Design the piece that joins a robotic hand's palm frame to its wrist flange and carries the supply socket; 600 a year, used indoors. Heights are from the arm's mounting face, with y to the back of the hand. The flange has a 49 mm rim up to 1.5 mm, then a 43.92 mm spigot up to 9 mm with four radial M2.5 threads at 5.2 mm height, at 22.5° and every 90° from there. The frame's foot, 42 mm wide and 8 mm thick (y −4.5 to 3.5), stands at 42 mm and has M4 threads at x ±14, y −0.5. A 12 mm panel socket with a 15 mm rear collar faces backward at 24 mm, and its cable's plug must pass up into the hand behind the frame. The worst load is 78.5 N on a fingertip 208 mm up, pushing forward or back.

The load gives 78.5 × (208 − 42) = 13 N·m at the frame's foot. With 4 mm from screw to foot edge, each M4 takes about 1.6 kN, so the foot stands on a deck 3.5 mm thick.

A round cup suits turning from 6061: 50 mm outside, 44 mm bore, 3 mm wall. The bore slides over the flange's spigot with 0.08 mm of play. The band over the spigot is 49 mm across, flush with the flange's rim, and its 2.5 mm wall is countersunk for the four screws.

A 3 mm high ring on the deck has an 8.1 mm slot milled across it, which sets the frame square. Two 4.5 mm holes take the M4 screws from below. A 14.5 mm hole behind the frame passes the plug.

The socket needs flat faces on a round wall. Spot faces inside and outside leave a 1.5 mm panel with a 12.2 mm hole. The larger one starts at 14 mm height, 5 mm above the screw band, so it does not thin it.

CAD program (CadQuery, mm):

```python
"""Wrist neck."""

import cadquery as cq

CLEAR = {2: 2.2, 2.5: 2.7, 4: 4.5, 5: 5.5}
SINK = {2: 4.5, 2.5: 5.6}  # ISO 10642 heads
NECK_D, BAND_D, NECK_BORE = 50, 49, 44
LIP_H, BAND_H, DECK_Z, NECK_H, SPIGOT_H, SPIGOT_D, SPIGOT_BORE = 1.5, 9, 38.5, 42, 3, 44.4, 40.4
BAND_SCREW_Z = 5.2
BAND_SCREW_ANGLES = [22.5 + 90 * k for k in range(4)]
SOCKET_Z, PANEL_IN, PANEL_OUT = 24, 22.1, 23.6  # spot faces for the GX12 socket, well above the band and its screws
SOCKET_HOLE = 12.2
SOCKET_FACE = 20
SOCKET_BACK_FACE = 16
WIRE_HOLE, WIRE_HOLE_D = (2, 11.5), 14.5  # passes the supply plug
NECK_SCREWS = [(-14, -0.5), (14, -0.5)]
PARTING = -4.5
FRAME_FRONT = PARTING
FRAME_BACK = 3.5

inner, top = NECK_BORE / 2, NECK_H + SPIGOT_H
neck = (
    cq.Workplane("XZ")
    .polyline([
        (0, DECK_Z), (inner, DECK_Z), (inner, LIP_H + 0.4), (inner + 0.4, LIP_H), (BAND_D / 2, LIP_H), (BAND_D / 2, BAND_H), (NECK_D / 2, BAND_H + 0.5),
        (NECK_D / 2, NECK_H), (SPIGOT_D / 2, NECK_H), (SPIGOT_D / 2, top - 0.5), (SPIGOT_D / 2 - 0.5, top),
        (SPIGOT_BORE / 2, top), (SPIGOT_BORE / 2, NECK_H), (0, NECK_H),
    ])
    .close()
    .revolve(360, (0, 0, 0), (0, 1, 0))
)

# the frame stands in this slot
slot = cq.Workplane("XY", origin=(0, (FRAME_FRONT + FRAME_BACK) / 2, NECK_H)).box(
    NECK_D, FRAME_BACK - FRAME_FRONT + 0.1, SPIGOT_H, centered=(True, True, False)
)
neck = (
    neck.cut(slot)
    .copyWorkplane(cq.Workplane("XY", origin=(0, 0, top)))
    .pushPoints(NECK_SCREWS)
    .hole(CLEAR[4])
    .pushPoints([WIRE_HOLE])
    .hole(WIRE_HOLE_D)
)

panel_in = cq.Workplane("XZ", origin=(0, PANEL_IN, SOCKET_Z))
panel_out = cq.Workplane("XZ", origin=(0, PANEL_OUT, SOCKET_Z))
neck = (
    neck.cut(panel_in.circle(SOCKET_BACK_FACE / 2).extrude(3))
    .cut(panel_out.circle(SOCKET_FACE / 2).extrude(-3))
    .cut(panel_out.circle(SOCKET_HOLE / 2).extrude(3, both=True))
)

# countersunk band screw, head outwards along +x
hole_r, sink_r = CLEAR[2.5] / 2, SINK[2.5] / 2
band_screw = (
    cq.Workplane("XY", origin=(BAND_D / 2 - 0.2, 0, BAND_SCREW_Z))
    .polyline([(-4, 0), (-4, hole_r), (hole_r - sink_r, hole_r), (0, sink_r), (1, sink_r), (1, 0)])
    .close()
    .revolve(360, (0, 0, 0), (1, 0, 0))
)
for angle in BAND_SCREW_ANGLES:
    neck = neck.cut(band_screw.rotate((0, 0, 0), (0, 0, 1), angle))

result = neck
```
